Please design the cross wall that carries the lift unit in our AGV's welded frame. Each vehicle has two, interchangeable, so 400 a year.

Datum: middle of the frame, top of the base plate.

- It stands on the plate between two side rails 360 mm apart, which rise 44 mm above its top.
- The lift table rests on it at 95.5 mm and must lie flat across both walls. M6 screws come down at 108 and 152 mm each side, reaching 13.5 mm below the table. An 8 mm dowel at 167 mm, on one side only, goes in 10 mm.
- Motor leads of 5, 4 and 8 mm pass through at 58, 79 and 100 mm each side, 47 mm up. They move 9 mm up and down.
- Load: up to 6.5 kN down at mid-width, when the vehicle brakes with a high load off centre.

The frame is powder-coated after welding.

The wall is a short beam with threads in its top edge, and those threads set the thickness. In 15 mm plate an M6 thread keeps 4.5 mm of steel each side, and the dowel 3.5 mm. S235 cuts by laser and welds to the rails and plate.

One window each side, 80 × 48 mm and centred at 78 mm, passes all three leads with room to spare through their movement. It leaves 24.5 mm of wall above. There 6.5 kN gives about 65 MPa, bending of the strips included, so the wall needs no flange.

Welding would spoil a finished top edge, so both walls are milled to one plane in the welded frame, then drilled, tapped and reamed. The rails stand higher than that plane, so the top corners are cut back 3 mm and the cutter runs out before it meets them. The program draws the finished wall: the blank is cut 2 mm taller, with its corners cut back 5 mm, to leave metal for the milling. Threads are 15 mm deep for the 13.5 mm of screw. The milled edge and its holes are masked from the powder, which would clog them and tilt the table.

CAD program (build123d, mm):

```python
"""Bulkhead, as finished in the frame. y = 0 is the middle of its thickness, which stands 75.5 mm from the middle of the frame."""

from build123d import *

CLEARANCE = 27
FRAME_T = 6
FLOOR = CLEARANCE + FRAME_T
RAIL_X = 180
BULKHEAD_T = 15
TABLE_TOP = 140
TABLE_T = 11.5
TABLE_Z = TABLE_TOP - TABLE_T
TABLE_SCREW_X, DOWEL_X, DOWEL_D, DOWEL_L = (-152, -108, 108, 152), 167, 8, 20
DOWEL_SEAT_D = DOWEL_D - 0.03
BULKHEAD_RELIEF = 3
LEAD_WINDOW_X = 78
LEAD_WINDOW = (80, 48, 12)
WHEEL_D = 160
AXLE_Z = WHEEL_D / 2
PITCH = {3: 0.5, 4: 0.7, 5: 0.8, 6: 1, 8: 1.25, 10: 1.5}
SIDES = (1, -1)  # right, left
UP = (Align.CENTER, Align.CENTER, Align.MIN)
DOWN = (Align.CENTER, Align.CENTER, Align.MAX)


def level(z):
    return Plane.XY.offset(z)


def upright(x, y, z, nx, ny):
    """An upright face through a point: its z points out along (nx, ny), its y up."""
    return Plane((x, y, z), x_dir=(-ny, nx, 0), z_dir=(nx, ny, 0))


def bore(face, spots, diameter, depth):
    with Locations(face), Locations(*spots):
        Cylinder(diameter / 2, depth, align=DOWN, mode=Mode.SUBTRACT)


def cone(face, spots, mouth, foot, depth):
    with Locations(face), Locations(*spots):
        Cone(foot / 2, mouth / 2, depth, align=DOWN, mode=Mode.SUBTRACT)


def blind(face, spots, diameter, depth):
    """A drilled hole that ends in the drill's point."""
    bore(face, spots, diameter, depth)
    cone(face.offset(-depth), spots, diameter, 0, 0.3 * diameter)


def tapped(face, spots, size, depth):
    """A blind thread, drilled two pitches deeper."""
    blind(face, spots, round(size - PITCH[size] + 0.01, 1), depth + 2 * PITCH[size])
    bore(face, spots, size, depth)


def window(face, spots, width, height, radius, depth):
    with BuildSketch(face) as opening:
        with Locations(*spots):
            RectangleRounded(width, height, radius)
    extrude(opening.sketch, -depth, mode=Mode.SUBTRACT)


height = TABLE_Z - FLOOR
with BuildPart() as part:
    Box(2 * RAIL_X, BULKHEAD_T, height, align=UP)
    chamfer(part.edges().filter_by(Axis.Y).group_by(Axis.Z)[-1], BULKHEAD_RELIEF)  # the cutter runs out before the rails
    window(upright(0, -BULKHEAD_T / 2, AXLE_Z - FLOOR, 0, -1), [(side * LEAD_WINDOW_X, 0) for side in SIDES], *LEAD_WINDOW, BULKHEAD_T)
    tapped(level(height), [(x, 0) for x in TABLE_SCREW_X], 6, 15)
    blind(level(height), [(DOWEL_X, 0)], DOWEL_SEAT_D, DOWEL_L / 2 + 2)

result = part.part
```
